A drone's satellite antenna contains its compass and has to stand clear of the hub. This part carries it. Heights are from the top of the hub plate.

Below, it is glued into a foot with a 12.2 mm bore, whose floor is at 2 mm and whose mouth is at 20 mm. Above, it is glued into the antenna's own socket, 12.2 mm bore and 13 mm deep from the antenna's underside. The antenna weighs 55 g. Its underside must pass at least 10 mm above a lid that is 58 mm high, but no higher than 80 mm. A 3 mm cable runs up the middle.

A hand may push the antenna sideways with 20 N at 90 mm. Rain is normal. Quantity: 150 a year.

Both sockets want a 12 mm round with a way for the cable, so this is a length of drawn 6061 tube, sawn square and anodised.

I put the antenna's underside at 69 mm, 11 mm above the lid. The tube stands on the foot's floor at 2 mm and fills the 13 mm socket: 69 + 13 − 2 = 80 mm long.

A 1 mm wall leaves a 10 mm bore, ample for a 3 mm cable. The push bends the tube most at the foot's mouth: 20 × 70 = 1,400 N·mm on a section modulus of 88 mm³, or 16 MPa. That is far below the alloy's yield, so a thicker wall would only add weight. Glue holds both ends, so the tube needs no holes.

CAD program (build123d, mm):

```python
"""Mast. z = 0 is its lower end, which stands 2 mm above the top of the hub plate."""

from build123d import *

LOCATOR_HOLE = 3.1  # diameter of any cross holes; this tube has none
MAST_D = 12
MAST_L = 80
UP = (Align.CENTER, Align.CENTER, Align.MIN)
d = MAST_D
wall = 1
length = MAST_L
holes = ()

with BuildPart() as stock:
    with BuildSketch():
        Circle(d / 2)
        Circle(d / 2 - wall, mode=Mode.SUBTRACT)
    extrude(amount=length)
    for z, angle in holes:
        with Locations(Pos(0, 0, z) * Rot(0, 0, angle)):
            Cylinder(LOCATOR_HOLE / 2, 2 * d, rotation=(0, 90, 0), align=UP, mode=Mode.SUBTRACT)

result = stock.part
```
